Four wires run through a steel tube in each wrist joint of a robot and twist in it by up to 175° either way. At both ends something must keep them from turning, so that the twist stays inside the tube. One design should serve both ends; that makes six per arm and 9,000 a year.

- Front: the tube's end is 7.04 mm in diameter and stands out 2.5 mm. The part must hold on it and turn with it, while the wires can slide lengthwise.
- Rear: a fixed plate, 1.5 mm thick, with a 9.6 mm hole. Here the wires must be gripped.

From the tube's axis, the wires lie at x = 0.4, y = ±0.8 mm (1.6 mm thick) and at x = -1, y = ±0.6 mm (1.1 mm thick). A plastic liner round them, 4.9 mm outside, must not creep out. Some grease may be about.

The same piece has to slide on the wires at one end and grip them at the other. Rubber can do both, because the plate's hole does the gripping. NBR stands the grease, and compression moulding forms the shaped opening in one step.

A 6.6 mm socket, 2.5 mm deep, stretches by 7% over the tube's end and holds there. Beyond it, 2 mm of rubber surrounds the wires in one opening that follows all four, with 0.05 mm of play. Since the opening isn't round, the wires can't turn, but they can slide. It is about 3.4 mm at its widest, so the 4.9 mm liner stays in.

The body is 10 mm across. Pressed into the 9.6 mm hole, it is squeezed by 0.2 mm all round, which takes up that play and grips the wires. A 12 mm collar, 2 mm thick, stops it against the plate, and a 0.5 mm chamfer helps it in.

The model, in build123d:

```python
"""Small wire guard."""

import math
from types import SimpleNamespace
from build123d import *

STANDOFF = 15
HOLDER_POST = 10
CAP_POST = 30
BOARD = 1.6
READER, READER_GAP, CODE_RING = (5, 5, 0.9), 0.4, 1.5
RING_TRAVEL = 0.8  # each ring's hub slides this far either way to set the gap; the parts between ring and reader stray 0.7 at most
POLE, TRACKS = 1.28, 3.6  # iC-MU: pole width on the master track, and the step from there to the nonius track
CLUTCH_WASHER = 1
GUARD_GRIP = 2.5
GUARD_LENGTH = 4.5
GUARD_WALL = 1.5
GUARD_COLLAR = 2
GUARD_PLAY = 0.05
MOTOR_PLUG_HEIGHT = 10
SIGNAL_WIRE = 1.1


def module(**sizes):
    """A joint module's sizes. Z runs along its axis toward the output, X along the side port; *_r are radii."""
    m = SimpleNamespace(**sizes)
    m.face = m.seam + m.recess
    m.floor = m.port_rim - m.recess
    m.rim_back = m.face - m.rim_thickness
    m.ring_from = m.nose - 1.5
    m.spline_back = m.gear_face - m.spline_width
    m.gear_back = m.gear_face - m.gear_length
    m.race_front = m.spline_back - 1
    m.cam_front = m.gear_face - 0.3
    m.cam_back = m.cam_front - m.cam_length
    m.key_at = m.cam_front - m.cam_length / 2
    m.shaft_front = m.gear_face + 2.7
    m.hub_back = m.gear_face + 3.5
    m.shoulder = m.gear_back - m.front_plate
    m.web_back = m.shoulder - m.web
    m.stack_back = m.stack_front - m.stack
    m.star_front = m.collar_face - m.lining
    m.star_back = m.star_front - m.star
    m.washer_front = m.star_back - m.lining
    m.spring_front = m.washer_front - CLUTCH_WASHER
    m.clip_back = m.spring_front - m.spring_height - m.star_clip[1]
    m.shroud_front = m.collar_face + 0.5
    m.star_seat_r = m.star_clip[0] / 2
    m.rear_bearing = m.bearing_front - m.bearing[2]
    m.seat_floor = m.rear_bearing - m.wave - m.shim[2]
    m.board_under = m.carrier_back - STANDOFF
    m.board_top = m.board_under - BOARD
    m.holder = m.board_top - HOLDER_POST
    m.cap_boss = m.carrier_back - CAP_POST
    m.motor_ring = m.board_under + READER[2] + READER_GAP
    m.shaft_back = m.motor_ring + RING_TRAVEL
    m.output_ring = m.board_top - READER[2] - READER_GAP
    m.reader_r = round(4 * (m.pole_pairs * POLE / math.pi - TRACKS / 2)) / 4  # midway between the tracks, on the board's grid
    m.stub_r = m.tube_bearing[0] / 2
    m.motor_hub = SimpleNamespace(bore_r=m.bearing[0] / 2 - 1.5, length=9, flat=7.8, screw_angles=(0,))
    m.output_hub = SimpleNamespace(bore_r=m.stub_r, length=6, flat=4, screw_angles=(0, 90))
    m.tube_back = m.output_ring - CODE_RING - m.output_hub.flat
    m.tube_front = m.face + GUARD_GRIP
    m.liner_back = m.holder + GUARD_COLLAR - GUARD_GRIP + RING_TRAVEL
    m.seal_back = m.shaft_front - m.tube_seal[2] - 0.3
    m.fet_angles = [m.stage + (k - 2.5) * m.fet_step for k in range(6)]
    m.bridge_angles = (m.stage - m.bridge_span, m.stage + m.bridge_span)
    m.motor_plug = ((m.lead + 4, 3 * m.lead_pitch + 1, MOTOR_PLUG_HEIGHT), m.lead_pitch, 3)
    m.output_angles = [360 * k / m.output_pairs + side * m.output_spread + 180 / m.output_pairs
                       for k in range(m.output_pairs) for side in (-1, 1)]
    return m


SMALL = module(
    name="Small", screw=3,
    # skin
    barrel_r=38, port_r=37.5, port_rim=48.5, front=44, nose=50, seam=54, blend=2.5, step_apex=24, step_end=41,
    rim=-32.8, skirt=1.3, bead_r=39.8, bead_width=6.5, cap_face=-61, cap_r=37.3, cap_edge=3, cap_wall=2,
    post_r=28.5, post_angles=(60, 180, 300), post_stud=6,
    # coupling
    recess=6, pilot_r=35.5, land_r=36.2, rim_thickness=7, neck_r=26.5, bolt_r=31, bolt_length=12, keyhole=6.8, twist=11,
    bolt_angles=(30, 60, 90, 120, 150, 210, 240, 270, 300, 330),
    rib=1.6, rib_rings=(11, 26), window=(-20, 6.5, 13), face_o_ring=51,
    # reducer with its crossed roller bearing
    ratio=101, rated=13.5, peak=34, speed=180, gear_face=49, gear_length=23.5, gear_r=35, pitch_r=17.8, spline_r=25, spline_width=6,
    relief_r=18.2, brim=2.4, race_r=26.5, roller=2.2, gear_bolt_r=32, gear_bolts=8, gear_screw=25, o_rings=(55, 37),
    output_r=22, output_pairs=3, output_spread=12, output_screw=20, cam_r=7.5, cam_length=13, key=(3, 10, 1.8), cam_clip=(15, 1, 14.3),
    # motor, shaft and carriers
    front_plate=4, web=5, stator_r=25, stack=14, stack_front=12, winding=4, stator_rim=1.6, gap_r=17.5, rotor_r=13, collar_r=14.5,
    sleeve_bore_r=24.25, sleeve_r=27, sleeve_end=-18, shell_r=34.3, bearing=(17, 26, 5), bearing_front=-16, seal=(17, 23, 3),
    wave_strip=0.35, wave=0.5, wave_free=1.2, shim=(19, 26, 0.9),
    carrier_r=33, carrier_back=-24, carrier_bolt_r=29, carrier_angles=(40, 140, 220, 320), carrier_screw=12,
    # brake and its clutch
    collar_face=-9.5, lining=0.5, star=1, star_r=19.7, star_hub_r=14.5, star_arm=(6, 2.5, 2), star_clip=(20, 1.2, 19),
    washer_r=16, washer_flat=8.8, spring=(31.7, 20.4, 0.3), spring_height=0.55, spring_free=0.9,
    pin_at=(18, 90), pin=3, tail=2, stroke=3, solenoid=10, solenoid_thread=6, shroud=(21.1, 22.2),
    # encoders and wire tube
    pole_pairs=32, code_r=15, reader_angles=(0, 90), tube_r=4, tube_bore_r=2.5, tube_bearing=(7, 11, 3), tube_seal=(8, 12, 3),
    hub_r=12.5, hub=3, hub_bolt_r=8.7, hub_screw=6, setting_angle=145,
    # board with its power stage and heat bridge
    board_screw=2.5, mount_r=18.7, standoff_angles=(58, 121), dowel_angles=(167, 338),
    stage=240, fet=(3.3, 3.3, 1), fet_step=14.5, bridge=6, bridge_span=55,
    # wires, terminals and sockets
    way_r=31.5, way=(27.5, 16), wire=1.6, lanes=((0.4, 0.8), (-1, 0.6)), lead=1.4, lead_pitch=3.5, leg=1.2, motor_plug_r=24, sensor_plug_r=29,
    terminal=(7.6, 7, 9), terminal_pitch=3.5, terminal_entry=3, terminal_leg=1.2, terminals=((21.5, 0), (27, 28)), outlet=None,
    can_sockets=((27.5, -30), (28, 199)), brake_socket_r=27.5,
)
UP = (Align.CENTER, Align.CENTER, Align.MIN)


def section(*corners):
    """Half section of a round piece from its corners (r, z); a third number chamfers that corner."""
    with BuildSketch(Plane.XZ) as half:
        with BuildLine():
            Polyline(*[corner[:2] for corner in corners], close=True)
        make_face()
        for r, z, size in (corner for corner in corners if len(corner) == 3):
            chamfer(half.vertices().sort_by_distance((r, z, 0))[0], size)
    return half.sketch


def guard_room(m):
    """The socket that is stretched over the tube, and one opening that fits round the four wires, so that they can't turn in it."""
    (power_x, power_y), (signal_x, signal_y) = m.lanes
    with BuildPart() as room:
        Cylinder(m.stub_r - 0.2, GUARD_GRIP, align=UP)
        with BuildSketch():
            with Locations((power_x, 0)):
                SlotCenterToCenter(2 * power_y, m.wire + 2 * GUARD_PLAY, rotation=90)
            corner = SIGNAL_WIRE / 2 + GUARD_PLAY
            with Locations((power_x, 0)):
                RectangleRounded(power_x - signal_x + corner, 2 * (signal_y + corner), corner, align=(Align.MAX, Align.CENTER))
        extrude(amount=GUARD_LENGTH)
    return room.part


m = SMALL

r = m.stub_r + GUARD_WALL
with BuildPart() as guard:
    revolve(section((0, 0), (r + 1, 0), (r + 1, GUARD_COLLAR), (r, GUARD_COLLAR), (r, GUARD_LENGTH, 0.5), (0, GUARD_LENGTH)), Axis.Z)
    add(guard_room(m), mode=Mode.SUBTRACT)

result = guard.part
```
